- Passes a spring's force to the ball of a gear lever, so that the ball stays on its seat and does not rattle as it wears.
- Datum: the ball's centre, heights upward. The ball is 34.8 mm across and its top is cut flat at 15.5 mm.
- A 12 mm lever rises from the ball and tilts up to 12°.
- All sits in an upright 35 mm bore.
- Spring: 33.5 mm outside, 28.5 mm inside, 22 mm free, 6.7 N/mm. Its upper end is held at 28 mm.
- Wanted on the ball: 50 to 65 N.
- Greased, under a rubber boot.
- 1,500 needed yearly.

A plain ring does this job. Its top lies 14.5 mm above the ball's centre, which leaves the spring 13.5 mm: (22 - 13.5) x 6.7 = 57 N.

Underneath is a 90° cone. It touches the ball on a circle 24.6 mm across, so the force centres the ball and the ring can follow as the surfaces wear.

The hole is 22 mm, and the ball's top stands up through it. At the ring's top the tilted lever reaches 9.2 mm from the axis, so it stays 1.8 mm clear. The remaining face, from 22 to 34.6 mm across, carries the whole coil of the spring.

The outside is 34.6 mm, guided by the 35 mm bore with 0.4 mm to spare, so no other guide is needed. The load is light, so free-cutting steel 11SMnPb30 will do. It is turned and parted off in one set-up, then tumbled to take off the burrs.

CAD program (CadQuery, mm):

```python
"""Ball cap."""

from math import sqrt
import cadquery as cq

PIVOT_D = 34.8
THROAT_D = 22
CAP_D, CAP_BOTTOM, CAP_TOP = 34.6, 8, 14.5  # the 35 mm bore guides cap and spring
SEAT_APEX = PIVOT_D / 2 * sqrt(2)  # of the 90 degree cone that bears on the ball

cap = (
    cq.Workplane("XZ")
    .polyline([
        (SEAT_APEX - CAP_BOTTOM, CAP_BOTTOM),
        (CAP_D / 2, CAP_BOTTOM),
        (CAP_D / 2, CAP_TOP),
        (THROAT_D / 2, CAP_TOP),
        (THROAT_D / 2, SEAT_APEX - THROAT_D / 2),
    ])
    .close()
    .revolve(360, (0, 0, 0), (0, 1, 0))
)

result = cap
```
